Disposable pipette tips are pushed onto this part, which joins them airtight to a small pump. Take z = 0 at the pump body's flat underside, positive downwards; above it the body has a bore of 4.03 mm, 8.5 mm deep, that leads to the cylinder. A seated tip's rim stands at z = 7.5, where its inside is 5.8 mm across, and narrows by 2.6° a side over the next 6.5 mm. A stripper with a 6.2 mm hole slides along the outside, from the body down to z = 12, and pushes the tip off. Tips go on with 20 N, and the part must stand 40 N upwards. It is wiped with disinfectant. A machine has five, so 600 are needed a year.

Tip and pump fix both ends of this part, and the stripper sets its largest diameter. I turn it from 303 stainless, which cuts cleanly to a smooth sealing cone and stands alcohol-based disinfectant. Chlorine bleach can pit it, and must be wiped off with water straight after use.

Below the body it is 16 mm long. First comes a 6 mm cylinder, 0.1 mm a side clear of the stripper. From there the cone passes 5.8 mm at the rim's height and tapers at 2.6° a side to 5.2 mm. The last 2 mm narrow quickly to 2.8 mm, to lead into a tip that stands slightly off.

Above, a 4 mm spigot goes 8 mm into the bore and is bonded, which also seals it. The 40 N doesn't load the bond: it passes through the shoulder, at about 2.6 MPa. A 2 mm bore carries the air and leaves 1 mm of wall in the spigot.

The spigot is turned first. The part is then held by its cylinder for the cone.

The model, in build123d:

```python
"""Nozzle. Here z = 0 is its lower end and z counts upwards; the pump body's underside is at z = 16."""

from build123d import *

PUMP_LOW = 16
PUMP_SEAT = 24.5
NOZZLE_D = 6
NOZZLE_BORE = 2
SPIGOT_D = 4
STRIPPER_T = 3
STRIPPER_COLLAR = 3
TIP_SEAT = PUMP_LOW - STRIPPER_T - STRIPPER_COLLAR - 1.5  # a wide tip can go 1.5 further up the cone
NOZZLE_CONE = ((1.4, 0), (2.6, 2), (2.9, TIP_SEAT), (NOZZLE_D / 2, 10.7))  # 2.6 degrees a side: a tip locks on it, and is 0.2 free after the eject stroke
FRONT = Plane.XZ


def outline(*corners):
    """A closed sketch through (u, v) corners; a third number rounds that corner."""
    with BuildSketch() as sketch:
        with BuildLine():
            Polyline(*[c[:2] for c in corners], close=True)
        make_face()
        for u, v, radius in [c for c in corners if len(c) > 2]:
            fillet(sketch.vertices().sort_by_distance((u, v, 0))[0], radius)
    return sketch.sketch


def turned(*corners, mode=Mode.ADD):
    """A profile of (radius, z) corners, revolved about z."""
    revolve(FRONT * outline(*corners), Axis.Z, mode=mode)


r, bore, top = SPIGOT_D / 2, NOZZLE_BORE / 2, PUMP_SEAT - 0.5
with BuildPart() as nozzle:
    turned((bore, 0), *NOZZLE_CONE, (NOZZLE_D / 2, PUMP_LOW), (r, PUMP_LOW), (r, top - 0.5), (r - 0.3, top), (bore, top))

result = nozzle.part
```
